Four feet carry a shoe cabinet that weighs 23 kg, holds 15 kg of shoes and may have 15 kg set on top.

- Each must lift the cabinet 35 to 50 mm, for sweeping.
- On an uneven floor two feet may take everything, 260 N each.
- It sits against the flat underside of a 15 mm bottom board. A 5 × 50 mm countersunk screw comes down through the board at the foot's centre.
- A 6 mm dowel, 15 mm from that screw toward the cabinet's middle, stands 18 mm out of the board and can sink 0.5 mm deeper into it.
- Other screw heads lie 35.5 mm outboard of the foot's centre and must stay clear. The cabinet's front or rear edge is 30 mm from that centre.
- It must not turn askew, and it will meet wet mops.
- 80,000 a year.

The screw reaches 35 mm below the board, so the foot must be taller than that. At 40 mm it hides the tip with 5 mm to spare and sits inside the height asked for.

Beech suits a small block that lives on a screw thread. It is sawn from planed strip with the grain along the 50 mm length, so the screw runs across the grain, where it holds better than in end grain. The block is 30 mm deep; 260 N on 50 × 30 mm is only 0.17 MPa.

Half its length is 25 mm, which stays clear of the screw heads outboard. The 3.5 mm pilot is 36 mm deep and leaves 4 mm of wood below. Beside it an 18 mm deep hole takes the dowel, which stops the block turning as the screw tightens. The four long edges are rounded to 1.5 mm, and paint seals the wood against the mop.

The model, in FreeCAD:

```python
"""Foot. The grain runs along x, across the screw."""

import FreeCAD as App
import Part
from FreeCAD import Vector

FOOT_W, FOOT_D, FOOT_H, FOOT_R = 50, 30, 40, 1.5
FOOT_DOWEL, FOOT_PILOT_DEPTH = 15, 36  # a dowel beside its screw keeps each foot square
DOWEL_D = 6
EDGE_DEPTH = 18
LONG_PILOT = 3.5

block = Part.makeBox(FOOT_W, FOOT_D, FOOT_H, Vector(-FOOT_W / 2, -FOOT_D / 2, -FOOT_H))
long_edges = [e for e in block.Edges if abs(e.tangentAt(e.FirstParameter).x) > 0.99]
block = block.makeFillet(FOOT_R, long_edges)

pilot = Part.makeCylinder(LONG_PILOT / 2, FOOT_PILOT_DEPTH, Vector(0, 0, -FOOT_PILOT_DEPTH))
dowel = Part.makeCylinder(DOWEL_D / 2, EDGE_DEPTH, Vector(FOOT_DOWEL, 0, -EDGE_DEPTH))
foot = block.cut(pilot).cut(dowel)

result = foot
Part.show(result)
```
